Above the rack bay of a chromatography machine, a floor carries the drive board, optics and part of a detector. Positions are right of the tower wall, back from the machine's front and up from the bench, in mm.
- Carrying face 384 up. A moving motor passes below, its top at 374.
- Tower wall at 0, right panel at 276; that panel's lower edge is at 365 up.
- Front panel: outer face 50 back at 384 up, 2 thick, leaning back 7 degrees; its side flanges reach 98 back.
- Rear panel: 428 back, with an M4 screw at 208 right, 396 up.
- Drive board: M3 supports at 108 and 258 right, 265 and 379 back, and two between, at (179, 292) and (183, 376).
- Lamp, spectrometer and air pump: pairs of M3 screws about (53, 145), (53, 225) and (223, 145), at (-20, -20) and (20, 20) from each. Gas valve: about (223, 220), at (-10, -10) and (10, 10) from it.
- Detector stand: M4 screws at 114 and 142 right, 162 back. They also hold a drip tray, which stands on the floor under the detector's joints. Drain: the tray's 8 mm spigot, for a hose 10 mm across, passes through the floor at (104, 241).
- Cable clip: pushed in from below at (133, 315), in a 4.5 mm hole.
- About 20 N in all; possible solvent drips.
- Yearly need: 1,000.

The load is small: 20 N at mid-span gives 20 x 276/4 = 1,380 N mm, over about 245 mm³ of 2 mm sheet, or 6 N/mm². Laser-cut and folded 5052-H32 does that without dedicated tools, and the cutter makes every mounting hole in the same set-up.

All four edges turn up. At the front the flange must follow the front panel, so it is bent 97 degrees instead of 90. At the right a 22 mm flange turned down would end at 362 and show 3 mm below the side panel's edge. The side flanges start 105 mm back, because the front panel's own flanges lie against the same walls up to 98.

The underside is at 382, 8 mm above the passing motor. Clinch nuts hold the detector stand and the rear panel's screw, and pressed standoffs carry the board. The drain's hole is 12 mm. Spot welds join the deck to the chassis before powder coating.

CAD program (CadQuery, mm):

```python
"""Deck. Here x runs from the machine's middle, 98 mm right of the tower wall; y and z are the brief's."""

from math import cos, radians, sin, tan
import cadquery as cq

T, BEND_R = 2, 2
B = T + BEND_R
FLANGE = 22
CLEAR = {3: 3.4, 4: 4.5}
CLINCH = {3: 4.2, 4: 5.4}
HOSE_D = 10
SIDE = 180
BACK = 430
TOWER_X = -98
DECK_Z = 384
FRONT_Y = 50
LEAN = 7  # of the front panel
LOOP_Y = (315, 355)
ELSD_X = 30
OPTICS_L = 44
DRIFT_L = 140
NECK_L = 12
SPRAY_L = 56
SPRAY_Y = BACK - OPTICS_L - DRIFT_L - NECK_L - SPRAY_L
BOARD_W = 160
BOARD_L = 124
UP, LEFT, RIGHT, FORE, AFT = (0, 0, 1), (-1, 0, 0), (1, 0, 0), (0, -1, 0), (0, 1, 0)


def grid(dx, dy):
    return [(x * dx / 2, y * dy / 2) for x in (-1, 1) for y in (-1, 1)]


def on(frames, places):
    return [(x + dx, y + dy) for x, y in frames for dx, dy in places]


DECK_CLIP = (35, LOOP_Y[0])
LAMP, SPECTROMETER, AIR_PUMP, GAS_VALVE = (-45, 145), (-45, 225), (125, 145), (125, 220)
BOARD = (85, 322)
DRIP_DRAIN = (ELSD_X - 24, 241)
REAR_SCREW = (110, 396)
CELL_HOLES, LAMP_HOLES = [(s, s) for s in (-10, 10)], [(s, s) for s in (-20, 20)]
STAND_SCREWS = [(ELSD_X + x, SPRAY_Y - 16) for x in (-14, 14)]
DECK_SCREWS = on([GAS_VALVE], CELL_HOLES) + on([LAMP, SPECTROMETER, AIR_PUMP], LAMP_HOLES)
BOARD_HOLES = [*grid(BOARD_W - 10, BOARD_L - 10), (0, 54), (-4, -30)]
STANDOFFS = on([BOARD], BOARD_HOLES)


def flange(start, end, out, up, height=FLANGE, r=BEND_R, angle=90, t=T):
    """Bends a flange toward up on the edge from start to end of the sheet's outer face."""
    plane = cq.Plane(origin=start, xDir=out, normal=cq.Vector(out).cross(cq.Vector(up)))
    run = cq.Vector(end) - cq.Vector(start)
    a = radians(angle)
    length = height - r - t

    def bend(radius, turn, along=0):
        return (
            radius * sin(turn) + along * cos(turn),
            r + t - radius * cos(turn) + along * sin(turn),
        )

    return (
        cq.Workplane(plane)
        .moveTo(0, 0)
        .threePointArc(bend(r + t, a / 2), bend(r + t, a))
        .lineTo(*bend(r + t, a, length))
        .lineTo(*bend(r, a, length))
        .lineTo(*bend(r, a))
        .threePointArc(bend(r, a / 2), (0, t))
        .close()
        .extrude(run.dot(plane.zDir))
    )


x0, x1, z = TOWER_X + B, SIDE - T - B, DECK_Z - T
lean = radians(LEAN)
y0 = FRONT_Y + (T + B) * cos(lean) + (z + B - DECK_Z + (T + B) * sin(lean)) * tan(lean)
y1 = BACK - T - B

part = (
    cq.Workplane("XY", origin=(0, 0, z))
    .moveTo(x0, y0)
    .lineTo(x1, y0)
    .lineTo(x1, y1)
    .lineTo(x0, y1)
    .close()
    .extrude(T)
    .union(flange((x0 + 3, y0, z), (x1 - 3, y0, z), FORE, UP, angle=90 + LEAN))
    .union(flange((-70, y1, z), (150, y1, z), AFT, UP, 24))
    .union(flange((x0, 105, z), (x0, 420, z), LEFT, UP))
    .union(flange((x1, 105, z), (x1, 420, z), RIGHT, UP))
)

part = (
    part.copyWorkplane(cq.Workplane("XY", origin=(0, 0, z)))
    .pushPoints(STAND_SCREWS).circle(CLINCH[4] / 2).cutBlind(T)
    .pushPoints([DRIP_DRAIN]).circle((HOSE_D + 2) / 2).cutBlind(T)
    .pushPoints([DECK_CLIP]).circle(CLEAR[4] / 2).cutBlind(T)
    .pushPoints(DECK_SCREWS).circle(CLEAR[3] / 2).cutBlind(T)
    .pushPoints(STANDOFFS).circle(CLINCH[3] / 2).cutBlind(T)
)

rear_hole = (
    cq.Workplane("XZ", origin=(0, BACK, 0))
    .pushPoints([REAR_SCREW])
    .circle(CLINCH[4] / 2)
    .extrude(2 * T)
)

result = part.cut(rear_hole)
```
